The suspension arms of our tracked robot swing between two aluminium frame plates, each 4 mm thick, with inner faces 56 mm apart. Design the pin they swing on. It also ties the plates together, and a fourth one on each side does only that.

Each plate has a 12 mm reamed hole and takes an M8 × 16 flanged screw from outside. The arm brings two acetal bushes with an 18 mm bore, each about 11 mm long, centred 21 mm either side of the middle. On two of the eight pins a second arm's acetal sleeve, 31 mm long, runs between those bushes. Bushes and sleeve are bored to 18 mm first, then pressed into their arms with 0.08 mm of interference. A thrust washer, 18 mm bore and 25 mm outside, lies against each plate. A hard landing puts 4 kN on the pin. Motion is slow rocking, in mud, without grease. Eight to a robot: 160 a year.

Acetal running dry needs a smooth partner that won't rust, so the pin is turned from stainless 303 bar. The body is 17.8 mm, 0.2 mm under the bore as made. Pressing closes a thin acetal bore by about the interference, 0.08 mm, so 0.12 mm of play is left where the arm grips it: room for acetal to swell and for fine grit to pass.

Shoulders 56 mm apart set the plates' spacing when the screws are tight. The 11.96 mm spigots carry the side load, so the screws only clamp. They end 0.5 mm inside the plates' outer faces. Each end is tapped M8, 18 mm deep, enough for the 16 mm screw.

Bending is worst where the second arm's sleeve loads the middle: 4,000 × (60/4 − 31/8) N mm = 45 N m on a solid 17.8 mm, or 80 MPa. The hollow spigot sees 2,000 N on 62 mm², 32 MPa in shear. The tie positions use the same pin, which saves a second set-up.

The part in FreeCAD (millimetres):

```python
"""Pivot pin."""

import math
import FreeCAD as App
import Part
from FreeCAD import Vector


def tan(angle):
    return math.tan(math.radians(angle))


PLATE_V = 28
PLATE_T = 4
PIN_D = 18
PIN_SPIGOT = 12
BUSH_PLAY = 0.2
PITCH = {3: 0.5, 4: 0.7, 5: 0.8, 6: 1, 8: 1.25, 10: 1.5, 12: 1.75}


def turned(outline):
    """A solid of revolution about z from (diameter, z, chamfer)."""
    corners = [Vector(c[0] / 2, 0, c[1]) for c in outline]
    points = []
    for i, (d, z, *edge) in enumerate(outline):
        corner = corners[i]
        if edge:
            for neighbour in (corners[i - 1], corners[(i + 1) % len(corners)]):
                points.append(corner + (neighbour - corner).normalize() * edge[0])
        else:
            points.append(corner)
    section = Part.Face(Part.makePolygon(points + [points[0]]))
    return section.revolve(Vector(0, 0, 0), Vector(0, 0, 1), 360)


def stud(body, gap, spigot, half, thread, depth, run_on=4):
    """A shouldered pin with a spigot and a tapped hole at each end, drilled run_on deeper; with no depth it is tapped through."""
    end = [(body, gap / 2, 0.3), (spigot, gap / 2), (spigot, half, 0.4), (thread, half, 0.3)]
    if depth:
        drill = thread - PITCH[thread] + 0.05
        end += [(thread, half - depth), (drill, half - depth), (drill, half - depth - run_on), (0, half - depth - run_on - drill / 2 * tan(31))]
    return turned([(d, -z, *edge) for d, z, *edge in end[::-1]] + end)


body = PIN_D - BUSH_PLAY
run_on = 4

result = stud(body, 2 * PLATE_V, PIN_SPIGOT - 0.04, PLATE_V + PLATE_T - 0.5, 8, 18, run_on)
Part.show(result)
```
